- Carries a camera under a quadcopter and lets the owner tilt it by hand from level to straight down.
- Datum: tilt axis as x; y up; z forward, with the camera level.
- Craft side: three hinge fingers, the middle one 3 mm thick and centred on x 0, with a gap on each side of it that is 3.2 mm wide at the axis and 3.04 mm at y 7.5, ends 15 mm across, and an M5 clamping screw. The gaps are open to y 7.9.
- Camera: 59 x 41 x 25 mm, tapering 0.6 degrees a side toward its back; top at y -11.2, back at z -10.7. It must come out without tools.
- Keep open: on top, a microphone at x -20 to -16.8, z 6.2 to 7.8, and a 3 mm lamp at x -12.3, z 4; in the back, a lead at x -15, y -21; in front, the lens, with a hood 23 mm across at x 10.5, y -26.
- Room: everything within 75 mm of the axis, to clear the floor. With the camera straight down, its back and the frame's pass under the craft's plate, whose underside is 14.7 mm above the axis, and under the head of its rear screw, which hangs down to 12.9 mm at x 0, 15 mm behind the axis.
- Load: up to 120 g in all, and half-metre falls.
- 50,000 a year.

The frame must grip a plain box, leave most of it uncovered and hang it from two fingers. ABS gives enough spring for a clip, and moulding makes fingers and frame in one.

The camera goes in from the front. Its lower edge sits behind two lips 1.1 mm high, then its upper edge clicks under a 1.5 mm hook. The pocket narrows toward the back as the camera does, and leaves it about 0.1 mm at each side.

The two fingers stand on the roof, which therefore carries the whole camera. I make it about 2.6 mm thick, against 1.7 mm for sides and floor. Ahead of a rear band only a tongue 20.6 mm wide remains of it, which leaves microphone and lamp open. The hook's sloping nose stands 3.5 mm ahead of the camera; a fingertip under it, with the thumb in the shallow hollow on top, lifts the hook.

The fingers are 2.9 mm thick on the parting plane, because the craft's gaps narrow to 3.04 mm at y 7.5. With the camera level that leaves 0.07 mm a side. Fingers of 3.12 mm would bind there by 0.04 mm a side, and 3.0 mm would leave only 0.02 mm, less than mouldings vary. The clamping screw takes up the 0.3 mm of play at the axis.

The back is open for the lead, and the mould's core reaches through there to form roof, hook and lips. Slides make the 5.3 mm hinge hole and the thumb's hollow.

The part in CadQuery (millimetres):

```python
"""Camera frame. The camera's lower edge goes in behind the lips, and its upper edge clicks under the hook."""

import math
import cadquery as cq

CORE_DRAFT = 0.6  # degrees, on every drafted face of the frame
FINGER_R, FINGER, FINGER_GAP, TILT_HOLE_D = 7.5, 3, 3.2, 5.3  # action camera standard
CAMERA_W, CAMERA_H, CAMERA_TOP, CAMERA_Z = 59, 41, -11.2, (-10.7, 14.3)
FRAME_WALL = 1.7
FRAME_ROOF = 2.6
FRAME_HALF, FRAME_TOP, FRAME_BOTTOM = CAMERA_W / 2 + FRAME_WALL, CAMERA_TOP + FRAME_ROOF + 0.2, CAMERA_TOP - CAMERA_H - FRAME_WALL
FRAME_CORNER, FRAME_BAND_Z, FRAME_BAY_R, FRAME_FOOT = 3.2, -4, 8, 8.7
TONGUE_HALF, HOOK, THUMB_Z = 10.3, 1.5, 13
LIP, LIP_X, FOOT_REACH = 1.1, (23, 27), 2.3  # a lip on each foot keeps the camera's lower edge in.


def lean(height):
    return abs(height) * math.tan(math.radians(CORE_DRAFT))


def block(x0, x1, y0, y1, z0, z1, corner=0):
    """A block with round corners that narrows from z0 toward z1."""
    outline = cq.Sketch().rect(abs(x1 - x0), abs(y1 - y0))
    if corner:
        outline = outline.vertices().fillet(corner)
    return (
        cq.Workplane("XY", origin=((x0 + x1) / 2, (y0 + y1) / 2, z0))
        .placeSketch(outline)
        .extrude(z1 - z0, taper=CORE_DRAFT)
    )


def across(points, x0, x1):
    """An outline in y and z, from x0 to x1."""
    return cq.Workplane("YZ", origin=(x0, 0, 0)).polyline(points).close().extrude(x1 - x0)


def rod(d, half, y, z):
    """A rod along x, from -half to half."""
    return cq.Workplane("YZ", origin=(-half, y, z)).circle(d / 2).extrude(2 * half)


def finger_outline(x0, x1, root):
    """A hinge finger that reaches from y = root, round about the x axis."""
    side = FINGER_R + lean(root)
    return (
        cq.Workplane("YZ", origin=(x0, 0, 0))
        .moveTo(root, -side)
        .lineTo(0, -FINGER_R)
        .threePointArc((FINGER_R, 0), (0, FINGER_R))
        .lineTo(root, side)
        .close()
        .extrude(x1 - x0)
    )


def frame_pocket():
    """The room for a camera of 59 x 41 x 25. Its roof opens toward the back, its sides and floor toward the front."""
    back, front = CAMERA_Z[0], CAMERA_Z[1] + 4
    spread = lean(front - back)
    sections = []
    for z, half, roof, floor in (
        (back, CAMERA_W / 2 - 0.15, CAMERA_TOP + spread, CAMERA_TOP - CAMERA_H + 0.2),
        (front, CAMERA_W / 2 - 0.15 + spread, CAMERA_TOP, CAMERA_TOP - CAMERA_H + 0.2 - spread),
    ):
        section = cq.Sketch().rect(2 * half, roof - floor).vertices().fillet(1.5)
        sections.append(section.moved(cq.Location(cq.Vector(0, (roof + floor) / 2, z))))
    return cq.Workplane("XY").placeSketch(*sections).loft(ruled=True)


def frame_window():
    """The open back, which also frees the hook."""
    return block(
        3 - CAMERA_W / 2, CAMERA_W / 2 - 3, CAMERA_TOP - CAMERA_H + 3, CAMERA_TOP + 0.34, CAMERA_Z[0] - FRAME_WALL, CAMERA_Z[0] + 0.5, 0.5,
    )


def lip_way(s):
    """The way by which the mould reaches a lip from the back."""
    floor = CAMERA_TOP - CAMERA_H
    return block(s * (LIP_X[0] - 0.3), s * (LIP_X[1] + 0.3), floor - 0.45, floor + 3.5, CAMERA_Z[0] - FRAME_WALL, CAMERA_Z[1] + 0.1)


def frame_finger(root):
    """One of the frame's two fingers; it is thickest on the parting plane."""
    half = FINGER / 2 - 0.05  # free by 0.07 a side where the craft's gaps are narrowest
    lower, upper = [block(-half, half, root - 1, FINGER_R + 1, 0, s * (FINGER_R + 1.5)) for s in (-1, 1)]
    return lower.union(upper).intersect(finger_outline(-FINGER, FINGER, root))


def frame_half(z):
    """The frame's outer shape from the parting plane to z."""
    return block(-FRAME_HALF, FRAME_HALF, FRAME_BOTTOM, FRAME_TOP, 0, z, FRAME_CORNER)


half, top, bottom = FRAME_HALF, FRAME_TOP, FRAME_BOTTOM
back, front, toe = CAMERA_Z[0] - FRAME_WALL, CAMERA_Z[1] + 1.5, CAMERA_Z[1] + FOOT_REACH

frame = frame_half(back).union(frame_half(front + 2))
frame = frame.cut(frame_pocket()).cut(frame_window())
for s in (-1, 1):
    frame = frame.cut(lip_way(s))

notch = (
    cq.Workplane("XZ", origin=(0, top + 2, FRAME_BAND_Z))
    .transformed(rotate=(0, 0, CORE_DRAFT))
    .moveTo(TONGUE_HALF + FRAME_BAY_R, 0)
    .lineTo(TONGUE_HALF + 40, 0)
    .lineTo(TONGUE_HALF + 40, 40)
    .lineTo(TONGUE_HALF, 40)
    .lineTo(TONGUE_HALF, FRAME_BAY_R)
    .tangentArcPoint((TONGUE_HALF + FRAME_BAY_R, 0), relative=False)
    .close()
    .extrude(FRAME_ROOF + 4.3)
)
frame = frame.cut(notch).cut(notch.mirror("YZ"))

flank = across(
    (
        (CAMERA_TOP - 1.1, FRAME_BAND_Z), (bottom + 12, CAMERA_Z[1] - 5), (bottom + 3.5, toe), (bottom - 1, toe), (bottom - 1, 30),
        (CAMERA_TOP - 1.1, 30),
    ),
    -40, 40,
)
floor_gap = block(FRAME_FOOT - half, half - FRAME_FOOT, bottom - 5, bottom + 3, front + 3, FRAME_BAND_Z)
frame = frame.cut(flank).cut(floor_gap)

hook = CAMERA_Z[1] + 0.1
lip = (
    (CAMERA_TOP + 0.4, hook), (CAMERA_TOP - HOOK, hook), (CAMERA_TOP - HOOK, hook + 0.6), (CAMERA_TOP + 0.4, front + 2),
    (CAMERA_TOP + 1, front + 2),
)
frame = frame.union(across(lip, 0.5 - TONGUE_HALF, TONGUE_HALF - 0.5))

floor = CAMERA_TOP - CAMERA_H
lip = ((floor - 0.4, hook), (floor + LIP, hook), (floor + LIP, hook + 0.5), (floor - 0.1, toe), (floor - 0.4, toe))
for s in (-1, 1):
    frame = frame.union(across(lip, *sorted(s * x for x in LIP_X)))

frame = frame.cut(rod(14, TONGUE_HALF + 1, top + 6.2, THUMB_Z))  # a hollow for the thumb
for s in (-1, 1):
    frame = frame.union(frame_finger(top - 0.5).translate((s * (FINGER + FINGER_GAP) / 2, 0, 0)))
frame = frame.cut(rod(TILT_HOLE_D, 10, 0, 0))

result = frame
```
